- Carries a whip antenna on top of a buoy's tubular mast. 20 a year.
- Datum: the mast's top end, on its axis.
- Mast: aluminium tube, 25 mm outside, 21 mm bore. It has a 5.5 mm hole in one side, 18 mm below the top, for an M5 screw.
- The antenna's 68 mm base disc has a 13 mm hole and stands on the mount. An M12 stud comes 16 mm out of its underside.
- A 4 mm cable leaves the stud's end. It enters the mast through an 8 mm hole 95 mm below the top, 45° round from the screw, anticlockwise seen from above, so it has to come out of the mount on that side. A push-in rubber bush with a 4 mm bore goes into each cable hole, the mast's and the mount's, and needs an 8 mm hole.
- A receiver on the mast has a 14 mm stub that stands up beside the mount, 90° clockwise from the screw seen from above. Its axis is 26.5 mm from the mast's, and it ends 19 mm above the mast's top. Mount and disc have to clear it.
- Wind load: about 5 N on the antenna.
- Salt spray and sun, with no upkeep for a season.

A stud above, a tube below and a cable that leaves between them suit one turned piece. I use 6061-T6 bar, anodised against salt; it matches the aluminium mast.

The spigot is 20.7 mm in the 21 mm bore and 35 mm long. It stays solid, so an M5 × 16 screw gets 14 mm of thread behind the mast's 2 mm wall. A bore for the cable would leave only about 5 mm there.

Above the mast the body is 32 mm across, which gives a shoulder on the tube's end and a seat under the disc. The top is tapped M12 for 22 mm, more than the stud's 16. A 10.2 mm bore, the tap drill's size, runs on to 80 mm deep. An 8 mm side hole meets it 45 mm above the mast, on the side of the mast's own cable hole. The body is 105 mm high.

CAD program (CadQuery, mm):

```python
"""Antenna mount."""

import math
import cadquery as cq

MAST_TOP = 2300
MOUNT_CABLE_Z = 2345
CABLE_HOLE = 8
CABLE_HOLE_ANGLE = 45
MOUNT_D, MOUNT_H, SPIGOT_D, SPIGOT_L, MOUNT_SCREW_Z, MOUNT_BORE_L, MOUNT_TAP_L = 32, 105, 20.7, 35, 2282, 80, 22


def polar(radius, angle):
    return radius * math.cos(math.radians(angle)), radius * math.sin(math.radians(angle))


def facing(point, way):
    """The workplane at a point whose z looks along `way`."""
    return cq.Workplane(cq.Plane(origin=point, xDir=(0, 0, 1), normal=way))


def cross_drills(*holes):
    """The holes (z, diameter, azimuth, start from the axis) across a bar along z, as solids to cut."""
    return [facing((*polar(start, angle), z), (*polar(1, angle), 0)).circle(d / 2).extrude(60) for z, d, angle, start in holes]


MOUNT_HOLES = [(MOUNT_CABLE_Z - MAST_TOP, CABLE_HOLE, CABLE_HOLE_ANGLE, 0), (MOUNT_SCREW_Z - MAST_TOP, 5, 0, -30)]

mount = (
    cq.Workplane("XZ")
    .polyline([
        (0, -SPIGOT_L), (SPIGOT_D / 2 - 1, -SPIGOT_L), (SPIGOT_D / 2, 1 - SPIGOT_L), (SPIGOT_D / 2, 0),
        (MOUNT_D / 2, 0), (MOUNT_D / 2, MOUNT_H - 1), (MOUNT_D / 2 - 1, MOUNT_H),
        (6, MOUNT_H), (6, MOUNT_H - MOUNT_TAP_L), (5.1, MOUNT_H - MOUNT_TAP_L),
        (5.1, MOUNT_H - MOUNT_BORE_L), (0, MOUNT_H - MOUNT_BORE_L - 3),
    ])
    .close()
    .revolve(360, (0, 0, 0), (0, 1, 0))
)
for drill in cross_drills(*MOUNT_HOLES):
    mount = mount.cut(drill)

result = mount
```
